A thin shaft hangs from a servo's output, turns its potentiometer and steadies the output's lower end. Heights are from the potentiometer's underside, which is also the shaft's foot.

- Potentiometer rotor, up to 3.0: a 1.5 mm D-hole, its flat 0.46 from the axis. The shaft goes in blind from above.
- Plastic bearing, 1.5 mm bore, 5.2 to 7.75. Its top face takes the output's downward push.
- A loose gear, 1.5 mm bore, turns on the shaft from 8.3 to 11.55, at up to 1,260 rpm, and must not carry that push.
- Output shaft: underside at 11.7, with a 2.7 deep hole that can be sized for the joint.
- Bending at the output's underside reaches 100 N·mm at stall on a 20 mm arm.

Volume: 500,000 a year.

The bearing and the gear need running play in their 1.5 mm bores, so the shaft is 1.47. Bending then gives 100 / (π × 1.47³ / 32) = 320 MPa, which calls for hardened steel; 420 stainless also gives the loose gear a hard surface to turn on.

A 3 mm collar, 0.5 thick, stands on the bearing's top face and takes the push there. It ends at 8.25, 0.05 below the gear, so the gear stays free of it. Forming the collar uses only 2.1 mm of wire, under one and a half diameters, so a header makes it without waste. The rounds, collar and flat are ground after hardening.

A single flat, 0.5 from the axis, is a light press against the rotor's 0.46 and leaves no angular play. It stops at 3.6, below the bearing. The foot tapers to 0.9 to find the hole.

The total length is 14.4, which fills the output's hole; the top is a plain press fit.

The part in FreeCAD (millimetres):

```python
"""Sensor shaft."""

import FreeCAD as App
import Part
from FreeCAD import Vector

LEAD_IN, BREAK = 0.2, 0.1  # chamfers
RUN = 0.03

SENSOR_BORE = 1.5
END_PLAY = 0.05
GEAR_2_Z = 17.9
OUTPUT_Z = 21.3
POT_Z = 9.6
SENSOR_D = SENSOR_BORE - RUN
SENSOR_SEAT_L = 2.7
SENSOR_L = OUTPUT_Z + SENSOR_SEAT_L - POT_Z
SENSOR_FLAT_Y, SENSOR_FLAT_L, SENSOR_TIP_D, SENSOR_TIP_L = 0.5, 3.6, 0.9, 0.5
COLLAR_D = 3.0
COLLAR_T = 0.5
COLLAR_Z = GEAR_2_Z - END_PLAY - COLLAR_T


def turned(profile):
    """A round piece, from the (diameter, z) pairs of its half section."""
    points = [Vector(d / 2, 0, z) for d, z in profile]
    section = Part.Face(Part.makePolygon(points + points[:1]))
    return section.revolve(Vector(0, 0, 0), Vector(0, 0, 1), 360)


def sensor_blank():
    """The sensor shaft's outside, from its pointed foot up."""
    collar = COLLAR_Z - POT_Z
    return [
        (SENSOR_TIP_D, 0), (SENSOR_D, SENSOR_TIP_L), (SENSOR_D, collar), (COLLAR_D, collar), (COLLAR_D, collar + COLLAR_T), (SENSOR_D, collar + COLLAR_T),
        (SENSOR_D, SENSOR_L - LEAD_IN), (SENSOR_D - BREAK, SENSOR_L)]


shaft = turned([(0, 0), *sensor_blank(), (0, SENSOR_L)])
flat = Part.makeBox(SENSOR_D, SENSOR_D, SENSOR_FLAT_L, Vector(-SENSOR_D / 2, SENSOR_FLAT_Y, 0))

result = shaft.cut(flat)
Part.show(result)
```
